Wanted: the rear wall of a patrol robot's weatherproof body. x is from the centre line, y behind the middle, z above the deck.

- It stands on foam squeezed to 1 mm, between y 258 and 280. M4 deck threads: x ±125 and ±215, y 266.
- Deck screws at y 342 must stay outside the body.
- The roof's underside is at z 281, with 1 mm of squeezed foam below it. The roof reaches y 394 and has M4 screws at (±130, 374).
- Two roof rails, 20 wide and centred at x ±238, have their tops at z 278 and end at y 386.
- Side cheeks are cut to suit and joined on for good. Half-width: 293 at the foot, 265 at the rear.
- A removable panel, 250 x 140, is held by four M4 screws on 234 x 124. The opening behind it must pass an 80 mm fan.
- Three 22 mm panel fittings, one with a 48 mm square body.
- IP54; 20 a year.

The wall has to start at y 280 and end under the roof's edge, and the deck screws between must stay outside. So it leans outward: a short upright, then a slope 112 back and 85 up, then a rear face 175 high at y 392.

All of it, with the foot and a top flange, is one 2 mm sheet of 5052 with four bends. No seam crosses the back for rain to find. The cheeks are welded to its ends, and white powder coat follows the welding.

The top flange is 30 deep and 496 wide. It rests on the ends of the roof rails, which support it when the roof is screwed down on its foam.

The opening is 214 x 104, leaving an 18 mm border under the panel for screws and gasket. The fittings have Ø22.3 holes at x ±185, outside the panel; the two on one side are 75 apart, clear of the square body. Ø5.4 holes take M4 clinch nuts for panel and roof.

CAD program (CadQuery, mm):

```python
"""Tail. z counts from the ground here: the deck is at z 320."""

import math
import cadquery as cq

BOTH = (-1, 1)
CLINCH_HOLE = {3: 4.2, 4: 5.4, 5: 6.4}
SHEET = 2
BEND = 2
DECK = 320
GASKET = 1
SHELL_LOW = DECK + GASKET
FLANK_X = 296
SHELL_Y = 280
RIM = 340
TOP = 600
TOP_X = 265
TAIL_Y, TAIL_LOW = 392, 425
TAIL_EAVE_Y = 362
SILL_LEG = 22
HATCH_W, HATCH_H, HATCH_Z, TAIL_FITTING_X = 250, 140, 512, 185  # service panel, isolator, charging socket and brake key
BAR = 20
BAR_X = 238
RAIL_EDGE = BAR_X + BAR / 2

ISOLATOR, CHARGE_SOCKET = ((TAIL_FITTING_X, HATCH_Z + z) for z in (30, -45))
BRAKE_KEY = (-TAIL_FITTING_X, HATCH_Z + 30)
FOOT_TO_DECK = [(s * x, SHELL_Y - 14) for s in BOTH for x in (125, 215)]
HATCH_SCREWS = [(s * (HATCH_W - 16) / 2, HATCH_Z + e * (HATCH_H - 16) / 2) for s in BOTH for e in BOTH]
ROOF_TO_TAIL = [(s * 130, 374) for s in BOTH]

LAP = SHEET + GASKET  # the tail lies so far inside the outer faces of the flanks, the body's side panels
TAIL_X = FLANK_X - LAP
FOOT_Y = SHELL_Y - SILL_LEG

# the slope between the rim and the upright back
RUN, RISE, TAPER = TAIL_Y - SHELL_Y, TAIL_LOW - RIM, TAIL_X - TOP_X
SLOPE = math.hypot(RUN, RISE)
TURN = math.degrees(math.atan2(RUN, RISE))
OUTER = BEND + SHEET
RIM_BACK = BEND * math.tan(math.radians(TURN / 2))
LOW_BACK = OUTER * math.tan(math.radians(TURN / 2))


def weld_gap(normal):
    """What a facet gives up along its corner weld; normal is the way that it looks."""
    corner = cq.Vector(RUN, TAPER, 0)
    return SHEET * math.tan(cq.Vector(*normal).getAngle(corner) / 2) + 0.02


BACK_X = TOP_X - weld_gap((0, 1, 0))
SLOPE_GAP = weld_gap((0, RISE, -RUN)) * math.hypot(SLOPE, TAPER) / SLOPE


def slope_x(along):
    """Half the width of the slope, so far up from the rim."""
    return TAIL_X - TAPER * along / SLOPE - SLOPE_GAP


def strip(y0, y1, z0, z1, half):
    """Flat sheet across the body."""
    return cq.Workplane("YZ").moveTo(y0, z0).lineTo(y1, z0).lineTo(y1, z1).lineTo(y0, z1).close().extrude(half, both=True)


def bend(y, z, start, turn, half):
    """Bent sheet across the body, about the line through (y, z)."""

    def on(radius, share):
        angle = math.radians(start + turn * share)
        return y + radius * math.cos(angle), z + radius * math.sin(angle)

    return (
        cq.Workplane("YZ")
        .moveTo(*on(BEND, 0))
        .lineTo(*on(OUTER, 0))
        .threePointArc(on(OUTER, 0.5), on(OUTER, 1))
        .lineTo(*on(BEND, 1))
        .threePointArc(on(BEND, 0.5), on(BEND, 0))
        .close()
        .extrude(half, both=True)
    )


def bores(plane, origin, points, d):
    """Plain holes through the sheet at origin."""
    return cq.Workplane(plane, origin=origin).pushPoints(points).circle(d / 2).extrude(2 * SHEET, both=True)


def make_tail():
    # The flange on which the tail stands, and the upright up to the rim
    tail = (
        strip(FOOT_Y, SHELL_Y - OUTER, SHELL_LOW, SHELL_LOW + SHEET, TAIL_X)
        .union(bend(SHELL_Y - OUTER, SHELL_LOW + OUTER, -90, 90, TAIL_X))
        .union(strip(SHELL_Y - SHEET, SHELL_Y, SHELL_LOW + OUTER, RIM - RIM_BACK, TAIL_X))
    )

    # Slope
    low, high = RIM_BACK, SLOPE - LOW_BACK
    slope = (
        cq.Workplane(cq.Plane(origin=(0, SHELL_Y, RIM), xDir=(1, 0, 0), normal=(0, -RISE, RUN)))
        .polyline([(-slope_x(low), low), (slope_x(low), low), (slope_x(high), high), (-slope_x(high), high)])
        .close()
        .extrude(SHEET)
    )
    tail = (
        tail.union(bend(SHELL_Y + BEND, RIM - RIM_BACK, 180, -TURN, slope_x(low)))
        .union(slope)
        .union(bend(TAIL_Y - OUTER, TAIL_LOW + LOW_BACK, -TURN, TURN, BACK_X))
    )

    # Back, with bend relief beside the eave flange
    relief_x, relief_z = RAIL_EDGE + 1.5 * SHEET, TOP - OUTER - SHEET
    edge = [
        (BACK_X, TAIL_LOW + LOW_BACK),
        (BACK_X, TOP),
        (relief_x, TOP),
        (relief_x, relief_z),
        (RAIL_EDGE, relief_z),
        (RAIL_EDGE, TOP - OUTER),
    ]
    back = (
        cq.Workplane("XZ", origin=(0, TAIL_Y, 0))
        .polyline(edge + [(-x, z) for x, z in reversed(edge)])
        .close()
        .extrude(SHEET)
    )
    tail = (
        tail.union(back)
        .union(bend(TAIL_Y - OUTER, TOP - OUTER, 0, 90, RAIL_EDGE))
        .union(strip(TAIL_EAVE_Y, TAIL_Y - OUTER, TOP - SHEET, TOP, RAIL_EDGE))
    )

    # Openings
    window = cq.Sketch().rect(HATCH_W - 36, HATCH_H - 36).vertices().fillet(10)
    hatch = cq.Workplane("XZ", origin=(0, TAIL_Y, HATCH_Z)).placeSketch(window).extrude(2 * SHEET, both=True)
    return (
        tail.cut(hatch)
        .cut(bores("XZ", (0, TAIL_Y, 0), HATCH_SCREWS, CLINCH_HOLE[4]))
        .cut(bores("XY", (0, 0, TOP), ROOF_TO_TAIL, CLINCH_HOLE[4]))
        .cut(bores("XZ", (0, TAIL_Y, 0), [ISOLATOR, CHARGE_SOCKET, BRAKE_KEY], 22.3))
        .cut(bores("XY", (0, 0, SHELL_LOW), FOOT_TO_DECK, 5))
    )


result = make_tail()
```
